A scale's large sliding weight is made in two halves that close round a bar. This is the front half, which faces the platform and is read from there.

Datum: the middle of the bar's section, with the poise at a notch.
- Bar: 18 mm high, 5 mm thick, notched on top. The half covers 2.5 mm of its thickness and must slide freely.
- Scale ticks on the bar's face end 5 mm above the datum; one must be read exactly.
- A leaf spring, 6 mm wide, lies above the bar. Its nib is on the centreline, and its 3 mm eye is 16.5 mm to the left.
- Back half: held by two M3 screws at (±13, 31) that reach 4 mm into this half.
- Trim slug: 14 mm round, 6.4 mm long, at (0, 31), glued in.
- Mass: about 125 g; the whole poise weighs 262 g.
- Room: 24.9 mm to each side, where the beam's frame stops the poise just past its end notches; 50 mm above, 40 mm below.
- 4,000 a year.

Mass decides the material. In zinc, 125 g fits a block 49 mm wide, 67 mm high and 12 mm deep. The same shape in aluminium would weigh about 50 g.

Die casting forms everything but the finished screw holes. Cores from the inside, 6.4 mm deep, set the mass and can be changed in the tool. The upper core also takes the trim slug, between the two screw bosses.

The channel for the bar is 2.8 mm deep, which leaves 0.3 mm beside it. Above it a pocket holds the spring: a cast pin fills its eye, so the poise has no play along the bar, and a ridge preloads the nib.

In front a window opens on to the scale, and a tooth points down at the tick. The tooth lies well below the front face, close to the scale, so the reading hardly shifts with the eye.

The two screw holes are drilled 7 mm deep and tapped M3.

The part in CadQuery (millimetres):

```python
"""Large poise front."""

from math import sqrt
import cadquery as cq

BAR = 18
DRAFT = 2
STRIP_H = 12
LARGE_W = 49
LARGE_D = 12
LARGE_BELOW = 25
LARGE_ABOVE = 42
LARGE_SCREWS = [(-13, 31), (13, 31)]
POISE_SEAT = 4
POISE_SCREW_L = 8
POISE_TAP = POISE_SCREW_L - POISE_SEAT + 1
LARGE_DRILL = 7
LARGE_CORE = 6.4
LEAF_T = 0.3
LEAF_W = 6
LEAF_R = 1.2
LEAF_NIB = 2.4
NOTCH = 1.5
NOTCH_PRELOAD = 0.45
LEAF_PIN = -16.5
LEAF_RIDGE = -11
LEAF_EYE = 3
LEAF_H = LEAF_NIB - (LEAF_R + LEAF_T / 2) * (sqrt(2) - 1) + LEAF_T
LARGE_FLOOR = -BAR / 2 - LEAF_H + NOTCH_PRELOAD + NOTCH - (LEAF_R + LEAF_T) * (sqrt(2) - 1)


def outline(*corners):
    """A face through corners (x, y) or (x, y, radius)."""
    points = [corner[:2] for corner in corners]
    sketch = cq.Sketch().polygon(points + points[:1])
    for x, y, *radius in corners:
        if radius:
            sketch = sketch.vertices(cq.selectors.NearestToPointSelector((x, y, 0))).fillet(radius[0]).reset()
    return sketch


def patch(x0, x1, y0, y1, radius=0):
    return outline(*[(x, y, radius) if radius else (x, y) for x, y in ((x0, y0), (x1, y0), (x1, y1), (x0, y1))])


def pocket(face, depth, draft, radius=0):
    """What a core takes out of a casting: drafted, with its floor rounded. A negative depth goes down."""
    core = cq.Workplane("XY").placeSketch(face).extrude(abs(depth), taper=draft)
    if radius:
        core = core.faces(">Z").edges().fillet(radius)
    return core if depth > 0 else core.mirror("XY")


TICK_TOP = STRIP_H / 2 - 1


def index_window(half, low, high):
    """The window that a poise is read through, with a tooth that points at the tick."""
    return outline(
        (half, low, 1.2), (half, high, 1.2), (2, high), (0, TICK_TOP - 1, 0.4),
        (-2, high), (-half, high, 1.2), (-half, low, 1.2),
    )


def large_poise_outside():
    return (
        cq.Workplane("XY")
        .placeSketch(patch(-LARGE_W / 2, LARGE_W / 2, -LARGE_BELOW, LARGE_ABOVE, 3))
        .extrude(LARGE_D, taper=DRAFT)
        .faces(">Z").edges().fillet(1)
        .cut(pocket(patch(3 - LARGE_W / 2, LARGE_W / 2 - 3, 3 - LARGE_BELOW, LARGE_ABOVE - 3, 2), -1.5, 20, 0.6).translate((0, 0, LARGE_D)))
        .cut(pocket(patch(-14, 14, -9, 20, 2), 4.8 - LARGE_D, 3, 0.6).translate((0, 0, LARGE_D)))
        .cut(pocket(index_window(11, -6, 7), -2, 3).translate((0, 0, 4.8)))
    )


def spring_pocket():
    """The room of a poise's spring, whose nib stands on x = 0 and whose underside lies on y = 0: a pin that is tight in its eye, and a ridge that lifts its nib 0.3 more."""
    left, right, low, deep = LEAF_PIN - 2.8, LEAF_NIB + 1.2, -LEAF_EYE - 1.3, LEAF_W / 2 + 0.2
    room = pocket(
        outline(
            (left, 1.8), (left, low, 2), (LEAF_PIN + 2.8, low, 2), (LEAF_RIDGE - 0.8, 0), (LEAF_RIDGE, 0),
            (LEAF_RIDGE + 2, -2.2, 1), (right, -2.2, 1), (right, 1.8),
        ),
        deep, DRAFT,
    )
    pin = cq.Solid.makeCone(LEAF_EYE / 2, LEAF_EYE / 2 + 0.09, deep, pnt=cq.Vector(LEAF_PIN, -LEAF_EYE / 2, 0))
    return room.cut(cq.Workplane(obj=pin))


def large_poise_casting():
    """The inside: a channel that rides on the bar, a pocket for the leaf spring above it, and cores."""
    x, top = LARGE_W / 2 - 2.5, LARGE_ABOVE - 2.5
    boss = (
        cq.Workplane("XZ")
        .placeSketch(outline((0, 0), (4.4, 0), (4.8, LARGE_CORE, 0.6), (6, LARGE_CORE), (6, LARGE_D), (0, LARGE_D)))
        .revolve(360, (0, 0, 0), (0, 1, 0))
    )
    faces = [
        patch(-x, x, 2.5 - LARGE_BELOW, -11.3, 2),
        patch(16, x, -6, 20, 2),
        patch(-x, -16, -6, 6, 2),
        outline((-x, 16, 2), (-16, 16, 2), (-16, 22.5, 1), (x, 22.5, 2), (x, top, 2), (-x, top, 2)),
    ]
    cores = [pocket(face, LARGE_CORE, 4, 0.6) for face in faces]
    # The screw bosses stand in the last core
    for px, py in LARGE_SCREWS:
        cores[-1] = cores[-1].cut(boss.translate((px, py, 0)))

    casting = large_poise_outside()
    for core in cores:
        casting = casting.cut(core)
    channel = pocket(patch(-LARGE_W, LARGE_W, -BAR / 2 - 0.05, BAR / 2 + 0.4), 2.8, DRAFT, 0.4)
    spring = spring_pocket().translate((0, LARGE_FLOOR, 0)).mirror("XZ")
    return casting.cut(channel).cut(spring)


screws = cq.Workplane("XY").pushPoints(LARGE_SCREWS)

result = (
    large_poise_casting()
    .cut(screws.circle(1.5).extrude(POISE_TAP))  # M3
    .cut(screws.circle(1.25).extrude(LARGE_DRILL))
)
```
